Hoses, rotors and a speed-trimming valve all meet in the rear cover of a reversible gerotor motor. From the shaft axis and the face the rotors run on, the rotor pockets lie outside a 16.2 mm radius about the axis and inside a 24.7 mm radius about a centre 2.8 mm higher. Four 5/16 in bolts on a 55 mm square about that centre each pull 18.9 kN through 16 mm washers; dowels of 5 and 4 mm stand 37 mm above and below it. About the same centre, a 62 × 2 mm O-ring seals the cover to the ring round the rotors, and each port must also feed a balancing groove in that ring's bore, which reaches 29.5 mm out to the left or right. The shaft's needle bearing is 19.05 × 19.05 mm. Two SAE J1926 size 10 fittings enter from left and right. The valve has a 5/8-18 thread 12 mm long and closes on a 6.5 × 6 mm steel seat 23 mm below its shoulder. Either side may see 172 bar. The room is 60 mm deep and 110 mm wide; 20,000 a year.

Two hose ports must turn through a right angle into two curved slots, which casting does cheaply: gravity die cast A356 with two side cores, heat treated. The slots are 18 mm deep. The port cores, 16.4 mm across at their ends, stop 17.5 mm from the axis, short of the slots' inner walls, so nearly 7 mm of wall remains round the bearing. The port axis lies 19 mm behind the running face, with 16.7 mm of full thread.

The valve boss sits 27 mm below the axis and 37 mm back, clear of the ports and bearing. Two slanted 4.5 mm holes join the slots to either side of its seat. Each starts from a milled spot face, because a drill would wander on the sloping wall.

Bolt seats are spot-faced at 8.4 mm; 18.9 kN on the washer's 144 mm² is 131 MPa. The bearing seat and dowel holes are cut last, in one holding within 0.02 mm, to line up with the front bearing.

The model, in CadQuery:

```python
"""Rear cover. z = 0 is the face that the rotors run on."""

import cadquery as cq
from math import radians, tan

STOCK = 1
DRAFT = 1.5
CORE_DRAFT = 3.5
BLEND = 1
POINT = tan(radians(20))
TPI_14 = 25.4 / 14
TAP_LEAD = 2.2  # pitches of unfinished thread at the end of a tapped hole
ECC = 2.8
ROTOR_BORE = 58
BALANCE_H = 0.5
NOTCH_W = 2
NOTCH_H = 1
KIDNEY_IN, KIDNEY_OUT, KIDNEY_END_R, LAND_W, LAND_ANGLE = 16.2, 24.7, 2.2, 25.6, 82
BODY_R = 38.1
LUG_R = 8.3
NECK_R = 5
BOLT_PITCH = 55
DOWEL_AT = 37
DOWEL_BOSS_R = 5.8
BOLT_HOLE = 8.5
BOLT_SPOT = 16.5
BOLTS = [(x * BOLT_PITCH / 2, ECC + y * BOLT_PITCH / 2) for x, y in ((1, 1), (-1, 1), (-1, -1), (1, -1))]
DOWELS = {5: (0, ECC + DOWEL_AT), 4: (0, ECC - DOWEL_AT)}  # unequal, so that the cover fits one way only
DOWEL_PLAY = 0.02
COVER_DOWEL = 4.2
GROOVE_OD = 66.2
GROOVE_W = 2.7
GROOVE_H = 1.5
BEARING_OD = 19.05
BEARING_W = 19.05
BEARING_SUNK = 1
BEARING_GRIP = 0.04
COVER_PARTING, PLATE_T, COVER_LUG, DRUM_R, DRUM_DRAFT, DRUM_LEN, HEAD_ROOM = 3, 8, 8.4, 37, 15, 25, 13.2
PORT_Z, PORT_FACE, PORT_BOSS_R, PORT_SPOT, PORT_SPOT_H = 19, 45, 17.3, 36, 0.5
PORT_D, PORT_DRILL, PORT_MOUTH, PORT_CONE, PORT_CONE_H, PORT_FULL_THREAD = 22.225, 20.5, 23.9, 15, 2.5, 16.7
PORT_CORED, KIDNEY_DEPTH, COVER_CORED = 27.5, 18, 22  # each port ends in its kidney, short of the wall round the bearing
BYPASS_Y, BYPASS_Z, BYPASS_FACE, BYPASS_R, VALVE_SPOT = -27, 37, 19, 12, 26
VALVE_D = 15.875
VALVE_DRILL = 14.5
VALVE_TAPPED = 17.4
VALVE_GLAND = 16.5
VALVE_GLAND_H = 2.4
SEAT_D = 4
SEAT_OD = 6.5
SEAT_LEN = 6
SEAT_PILOT = 6.3
SEAT_DEPTH = 23
SEAT_HOLE = 34
PASSAGE_D, PASSAGE_SPOT = 4.5, (5, 21)  # from each kidney to its side of the seat; diameter and depth of its spot face
RISER_PADS = ((3, PORT_Z + PORT_BOSS_R + 0.5, 32), (BYPASS_Y, BYPASS_Z + BYPASS_R + 0.5, 23))  # y, z and diameter
PASSAGES = (
    (cq.Vector(-8.7, -16.9, 0), cq.Vector(1, BYPASS_Y, BYPASS_Z - 4)),
    (cq.Vector(17, -8.5, 0), cq.Vector(13.5, BYPASS_Y, BYPASS_Z)),
)
EDGE = 0.5
BEARING_SEAT = BEARING_SUNK + BEARING_W
BALANCE_TO = ROTOR_BORE / 2 + BALANCE_H
PORT_TAPPED = PORT_FULL_THREAD + TAP_LEAD * TPI_14
PORT_DRILLED = PORT_TAPPED + 1.6 * TPI_14
SIDES, FLIP = (-1, 1), cq.Location((0, 0, 0), (1, 0, 0), 180)


def turned(*profile):
    """A solid of revolution about Z from (diameter, z) corners."""
    points = [(d / 2, z) for d, z in profile]
    return cq.Workplane("XZ").polyline(points).close().revolve(360, (0, 0, 0), (0, 1, 0)).val()


def sleeve(outer, inner, z0, z1):
    return turned((inner, z0), (outer, z0), (outer, z1), (inner, z1))


def drilled(d, depth, point=POINT):
    """The room of a hole that runs down from z = 0 and ends in the drill's point."""
    return turned((0, 0), (d, 0), (d, -depth), (0, -depth - point * d / 2))


def tapered(d, depth, draft=CORE_DRAFT):
    """A cast boss or core pin that runs down from z = 0."""
    return turned((0, 0), (d, 0), (d - 2 * depth * tan(radians(draft)), -depth), (0, -depth))


def sideways(side, x, y, z):
    """A frame on a cross boss, whose Z points outward along X."""
    return cq.Plane(origin=(side * x, y, z), xDir=(0, 1, 0), normal=(side, 0, 0)).location


def blended(wire, r):
    """Rounds an outline's inside corners, or with a negative r its outside corners."""
    return wire.offset2D(r)[0].offset2D(-r)[0]


def body_outline():
    slab = (
        cq.Workplane()
        .moveTo(0, ECC).circle(BODY_R).extrude(1)
        .pushPoints(BOLTS).circle(LUG_R).extrude(1)
        .pushPoints(list(DOWELS.values())).circle(DOWEL_BOSS_R).extrude(1)
    )
    return blended(slab.faces("<Z").val().outerWire(), NECK_R)


def kidneys():
    """Inlet and outlet; the lands between them are one rotor pocket wide."""
    wide = LAND_W / 2
    narrow = wide - 2 * BODY_R / tan(radians(LAND_ANGLE))
    lands = (
        cq.Workplane()
        .polyline([
            (-wide, ECC + BODY_R), (-narrow, ECC - BODY_R),
            (narrow, ECC - BODY_R), (wide, ECC + BODY_R),
        ])
        .close()
        .extrude(1)
    )
    ports = (
        cq.Workplane()
        .moveTo(0, ECC).circle(KIDNEY_OUT).extrude(1)
        .cut(cq.Workplane().circle(KIDNEY_IN).extrude(1))
        .cut(lands)
    )
    return [blended(face.outerWire(), -KIDNEY_END_R) for face in ports.faces("<Z").vals()]


def cross_boss(half, r, height):
    """A bar along X that stands on z = 0 and is rounded about an axis at the given height."""
    return (
        cq.Workplane()
        .rect(2 * half, 2 * (r + height * tan(radians(DRAFT))))
        .extrude(height + r, taper=DRAFT)
        .faces(">Z").edges("|X").fillet(r - 0.5)
    )


def drafted(outline, z0, z1, angle=DRAFT, edge=0):
    """An outline at z0 drawn to z1 with draft, its far edge rounded."""
    block = (
        cq.Workplane(origin=(0, 0, z0))
        .add(outline.moved(cq.Location((0, 0, z0))))
        .toPending()
        .extrude(z1 - z0, taper=angle)
    )
    if edge:
        block = block.faces(">Z").edges().fillet(edge)
    return block


def oring_groove():
    return sleeve(GROOVE_OD, GROOVE_OD - 2 * GROOVE_W, -GROOVE_H, GROOVE_H).moved(cq.Location((0, ECC, 0)))


def port_cores():
    core = tapered(PORT_DRILL - 2 * STOCK, PORT_CORED + 3, 2)
    return [core.moved(sideways(side, PORT_FACE + 3, 0, PORT_Z)) for side in SIDES]


def cover_bosses():
    """The drum over the kidneys, the bar between the ports and the bypass boss, blended into each other."""
    cone = tapered(2 * DRUM_R, DRUM_LEN - COVER_PARTING, DRUM_DRAFT)
    drum = (
        cq.Workplane(obj=cone.moved(cq.Location((0, ECC, COVER_PARTING)) * FLIP))
        .faces(">Z").edges().fillet(3)
    )
    port_bar = cross_boss(PORT_FACE + 2 * STOCK, PORT_BOSS_R, PORT_Z - COVER_PARTING).translate(
        (0, 0, COVER_PARTING)
    )
    bypass = cross_boss(BYPASS_FACE + 2 * STOCK, BYPASS_R, BYPASS_Z - COVER_PARTING).translate(
        (0, BYPASS_Y, COVER_PARTING)
    )
    parts = [drum.val(), port_bar.val(), bypass.val()]

    def is_joint(edge):
        """Whether two of the bosses meet in this edge, above the parting."""
        middle = edge.positionAt(0.5)
        if middle.z < COVER_PARTING + 0.1:
            return False
        point = cq.Vertex.makeVertex(middle.x, middle.y, middle.z)
        return sum(point.distance(part) < 1e-3 for part in parts) > 1

    return drum.union(port_bar).union(bypass).edges().filter(is_joint).fillet(1.5 * BLEND)


def port_roots(r=2 * BLEND):
    """The blends between the plate's rim and the port bosses that overhang it."""
    base = (0, ECC, COVER_PARTING - r)
    return (
        cq.Workplane(origin=base)
        .circle(BODY_R + r / 2)
        .extrude(r)
        .cut(cq.Solid.makeTorus(BODY_R + r - 0.1, r, cq.Vector(*base), cq.Vector(0, 0, 1)))
        .intersect(cq.Workplane().box(2 * PORT_FACE, 2 * PORT_BOSS_R, 2 * PLATE_T))
    )


def cover_casting():
    outline = body_outline()
    cover = drafted(outline, COVER_PARTING, -STOCK).union(drafted(outline, COVER_PARTING, PLATE_T, edge=BLEND))
    lug = tapered(2 * LUG_R - 0.1, COVER_LUG + STOCK - COVER_PARTING, DRAFT)
    for x, y in BOLTS:
        cover = cover.union(lug.moved(cq.Location((x, y, COVER_PARTING)) * FLIP))
    cover = cover.union(cover_bosses()).union(port_roots())
    # The risers stand on flat pads, and are sawn off there
    for y, z, d in RISER_PADS:
        cover = cover.union(tapered(d, BYPASS_R, -DRAFT).moved(cq.Location((0, y, z))))
    # The drum stands on both sides of each bolt head and stiffens its lug
    head_room = tapered(HEAD_ROOM, DRUM_LEN - COVER_LUG - STOCK, -DRAFT)
    for x, y in BOLTS:
        cover = cover.cut(head_room.moved(cq.Location((x, y, COVER_LUG + STOCK)) * FLIP))
    for kidney in kidneys():
        cover = cover.cut(drafted(kidney, -STOCK, KIDNEY_DEPTH, 2.5, BLEND))
    bearing_core = tapered(BEARING_OD - 2 * STOCK, COVER_CORED + STOCK, 2.5)
    cover = cover.cut(bearing_core.moved(cq.Location((0, 0, -STOCK)) * FLIP))
    for core in port_cores():
        cover = cover.cut(core)
    return cover


cover = (
    cover_casting()
    .cut(cq.Workplane().rect(3 * BODY_R, 3 * BODY_R).extrude(-2 * STOCK))
    .cut(oring_groove())
    .cut(
        cq.Workplane()
        .pushPoints([(side * KIDNEY_OUT, ECC) for side in SIDES])
        .slot2D(2 * (BALANCE_TO - KIDNEY_OUT), NOTCH_W)
        .extrude(NOTCH_H)
    )
    .cut(drilled(BEARING_OD - BEARING_GRIP, BEARING_SEAT, 0).moved(FLIP))
    .cut(cq.Workplane().pushPoints(BOLTS).circle(BOLT_HOLE / 2).extrude(COVER_LUG))
    .cut(
        cq.Workplane(origin=(0, 0, COVER_LUG))
        .pushPoints(BOLTS)
        .circle(BOLT_SPOT / 2)
        .extrude(BYPASS_Z + BYPASS_R)
    )
)
for d, (x, y) in DOWELS.items():
    cover = cover.cut(drilled(d + DOWEL_PLAY, COVER_DOWEL).moved(cq.Location((x, y, 0)) * FLIP))
for side in SIDES:
    for tool in (
        sleeve(2 * BODY_R, 0, PORT_SPOT_H, 5),
        sleeve(PORT_SPOT, 0, 0, 5),
        tapered(PORT_MOUTH, 2 * PORT_CONE_H, PORT_CONE),
        drilled(PORT_D, PORT_TAPPED, 0),
        drilled(PORT_DRILL, PORT_DRILLED),
    ):
        cover = cover.cut(tool.moved(sideways(side, PORT_FACE, 0, PORT_Z)))
for tool in (
    sleeve(VALVE_SPOT, 0, 0, 3),
    drilled(VALVE_GLAND, VALVE_GLAND_H, 0),
    drilled(VALVE_D, VALVE_TAPPED, 0),
    drilled(VALVE_DRILL, SEAT_DEPTH - POINT * (VALVE_DRILL - SEAT_OD) / 2),
    drilled(SEAT_OD, SEAT_DEPTH + SEAT_LEN - EDGE, 0),
    drilled(SEAT_PILOT, SEAT_DEPTH + SEAT_LEN, 0),
    drilled(SEAT_D, SEAT_HOLE),
):
    cover = cover.cut(tool.moved(sideways(-1, BYPASS_FACE, BYPASS_Y, BYPASS_Z)))
# Two slanted holes lead from spot faces in the kidneys' walls to either side of the seat
for mouth, end in PASSAGES:
    place = cq.Plane(origin=mouth, normal=mouth - end).location
    cover = cover.cut(drilled(*PASSAGE_SPOT, 0).moved(place))
    cover = cover.cut(drilled(PASSAGE_D, (end - mouth).Length).moved(place))

result = cover
```
